The ends of a drone's landing skids need feet. Each skid is a level carbon tube, 16 mm outside and 14 mm inside, cut square, with its axis 14 mm above the ground.

A foot carries 81 N standing and up to 243 N in a hard landing. It should protect the tube's end, grip on concrete and wet grass, and stay on when the aircraft is dragged, yet come off by hand when worn. Up to 50 mm of tube is free at each end. Outdoor storage, sun, mud and farm chemicals are normal. There are four per aircraft, 800 a year.

EPDM stands sun and weather, and 800 a year pays for a simple press mould. The foot is a closed cap, 35 mm long, with 4 mm of rubber over the tube's sharp end.

It holds by stretch alone. The bore is 15.2 mm on a 16 mm tube, about 5% of stretch, over 31 mm of length, so there is no glue to cut when it is changed. A chamfer at the mouth starts it on the tube.

Only one ring, 13 mm wide and 28 mm across, touches the ground; its radius gives the 14 mm axis height. Grooves down to 21 mm on both sides separate it from end rings of 25 mm, which stay 1.5 mm off the ground. At the grooves 2.9 mm of rubber remains over the tube. These rings are undercuts along the axis, so the mould splits lengthwise and a core forms the bore.

CAD program (CadQuery, mm):

```python
"""Foot cap, stood on its closed end: z runs along the skid's axis, inward from the cap's outer face."""

import math

import cadquery as cq

LEAD_IN = 0.4
SKID_D = 16
FOOT_D, FOOT_LENGTH, FOOT_END, FOOT_GRIP, FOOT_R = 28, 35, 4, 0.8, 0.8
FOOT_RINGS = [(9, 25), (13, 21), (26, FOOT_D), (29, 21), (FOOT_LENGTH, 25)]  # each ring's end and diameter


def near(body, *points):
    """The body's round edges at these points, each a radius and a height."""
    return body.edges("%CIRCLE").filter(
        lambda e: any(math.hypot(e.radius() - r, e.Center().z - z) < 0.001 for r, z in points)
    )


starts = [0] + [end for end, _ in FOOT_RINGS]
rings = [p for start, (end, d) in zip(starts, FOOT_RINGS) for p in ((d / 2, start), (d / 2, end))]
bore = (SKID_D - FOOT_GRIP) / 2
foot = (
    cq.Workplane("XZ")
    .polyline([(0, 0), *rings, (bore, FOOT_LENGTH), (bore, FOOT_END), (0, FOOT_END)])
    .close()
    .revolve(360, (0, 0, 0), (0, 1, 0))
)
foot = near(foot, rings[0]).fillet(2.5 * FOOT_R)
foot = near(foot, *rings[1:-3], rings[-1]).fillet(FOOT_R)
foot = near(foot, *rings[-3:-1]).fillet(FOOT_R / 2)
foot = near(foot, (bore, FOOT_LENGTH)).chamfer(2 * LEAD_IN)

result = foot
```
